A satellite antenna rides on a slim mast above a farm drone. Something must join the two.

- Mast: carbon rod, 4 mm in diameter. Its end stops 4 mm below the antenna's underside, on the antenna's axis.
- Antenna: 38 g and 66 mm across, with a flat plastic underside 58 mm in diameter and no screw holes. Its lead leaves at the rim.
- The antenna must sit square to the mast.
- Load: 3 g landing shocks, about 1.1 N, plus vibration.
- Rain, sun and spray.
- 400 pieces a year.

Neither neighbour can take a screw, so both joints are adhesive and the part's job is to give each one enough area. I turn it from 6061, because one chucking can make the bore square to the face that the antenna sits on. Anodising protects it.

The top is a disc 26 mm across and 2 mm thick. That gives 531 mm² of bond for a load of about 1 N, and stays well inside the antenna's flat.

Below it an 8 mm stem takes the rod in a 4.1 mm bore, 10 mm deep. The 0.05 mm gap all round is for adhesive. The depth, two and a half diameters, keeps the mast straight while it cures. The bore is blind and leaves 4 mm of metal above, so adhesive can't run out under the antenna. A short cone joins stem and disc.

The model, in OpenSCAD:

```openscad
// Antenna seat.

$fn = 96;

MAST_D = 4;
SEAT_D = 26;
SEAT_H = 14;
SEAT_DEPTH = 10;

SEAT_PROFILE = [[4, -SEAT_H], [4, -5], [7, -2], [SEAT_D / 2, -2], [SEAT_D / 2, 0]];

// A turned piece from its half section, [radius, height].
module revolved(profile) {
    rotate_extrude()
        polygon(profile);
}

module antenna_seat() {
    r = MAST_D / 2 + 0.05;
    revolved(concat(SEAT_PROFILE, [
        [0, 0],
        [0, SEAT_DEPTH - SEAT_H],
        [r, SEAT_DEPTH - SEAT_H],
        [r, -SEAT_H]
    ]));
}

antenna_seat();
```
